This latch holds a switch box's door shut, lets a hand open it by pressing down, and takes a padlock with a 7 mm shackle. Shutting the door must work it without a hand.

All positions are from its pivot, a 6 mm pin across the box. The door's outer face is 21 mm in front; the door is 1.5 mm thick. The latch passes through a slot in it, 10 mm wide, from 1 to 24 mm below pivot height. The latch swings 20° downwards at its nose. A 5 mm pin pressed into it, 3 mm in front and 13 mm below, runs in a slot in the box to limit that. A return spring of 1.6 mm wire hooks in 9 mm in front and 20 mm below. Someone may tug the shut door with 200 N. Indoors; 3,000 a year.

A tug on the door must not turn the latch open. I therefore set the barb's upright face level with the pivot, from 1.5 mm below to 1.5 mm above, so the pull passes almost through the pin. The face stands 0.8 mm in front of the shut door.

The nose has a sloping top, which the slot's upper edge rides down as the door shuts. Pressed through 20°, the barb clears that edge by about 1 mm.

The 9 mm padlock hole lies wholly in front of the door, so a shackle stops the nose from passing back through the slot.

All this is a flat profile, laser cut from 3 mm S355 and zinc plated. The neck is 10.5 mm deep: 200 N gives 6 MPa of tension and about 25 MPa of bending. The pivot hole is 6.2 mm, the stop pin's hole 4.98 mm for a press fit, and the spring's hole 2.2 mm. A laser cannot hold that press fit, so the stop pin's hole is cut at 4.7 mm and reamed to 4.98 mm after plating.

CAD program (OpenSCAD, mm):

```openscad
// Hasp. The door cams the nose down; the barb springs up level with the pivot, so no pull opens it. The hole takes a padlock.

$fn = 96;

PLATE = 3;  // thickness of the latch
PLAY = 0.2;
DEPTH = 152;
PIN_D = 6;
PIN_HOLE = PIN_D + PLAY;
WIRE_HOLE = 2.2;
DOWEL_FIT = 4.98;
HASP = [-131, 132.5];
HASP_STOP = [-3, -13];
HASP_TIP = [-9, -20];

barb = -DEPTH - HASP[0] - 0.8;
round_r = 3;

// each corner is [x, y, radius]; the barb stays sharp
outline = [
    [7, 7, round_r], [-6, 7, round_r], [-14, -1.5, round_r],
    [barb, -1.5, 0], [barb, 1.5, 0], [barb - 1.5, 6, 0],
    [-30, 6, round_r], [-44, -4, round_r], [-33, -12, round_r],
    [-14, -12, round_r], [-14, -25, round_r], [0, -25, round_r], [7, -12, round_r]
];

function xy(p) = [p[0], p[1]];
function unit(v) = v / norm(v);

// arc that rounds corner p between its neighbours a and b
function corner(a, p, b, r) =
    r == 0 ? [p] :
    let (
        u = unit(a - p),
        v = unit(b - p),
        half = acos(u * v) / 2,
        centre = p + unit(u + v) * r / sin(half),
        start = p + u * r / tan(half) - centre,
        from = atan2(start[1], start[0]),
        turn = (180 - 2 * half) * (cross(u, v) < 0 ? 1 : -1),
        steps = ceil($fn * abs(turn) / 360)
    )
    [for (i = [0 : steps]) centre + r * [cos(from + turn * i / steps), sin(from + turn * i / steps)]];

function rounded(pts) =
    let (n = len(pts))
    [for (i = [0 : n - 1])
        each corner(xy(pts[(i + n - 1) % n]), xy(pts[i]), xy(pts[(i + 1) % n]), pts[i][2])];

module discs(points, d) {
    for (p = points)
        translate(p) circle(d = d);
}

linear_extrude(height = PLATE)
    difference() {
        polygon(rounded(outline));
        discs([[-30, -3.5]], 9);
        discs([[0, 0]], PIN_HOLE);
        discs([HASP_STOP], DOWEL_FIT);
        discs([HASP_TIP], WIRE_HOLE);
    }
```
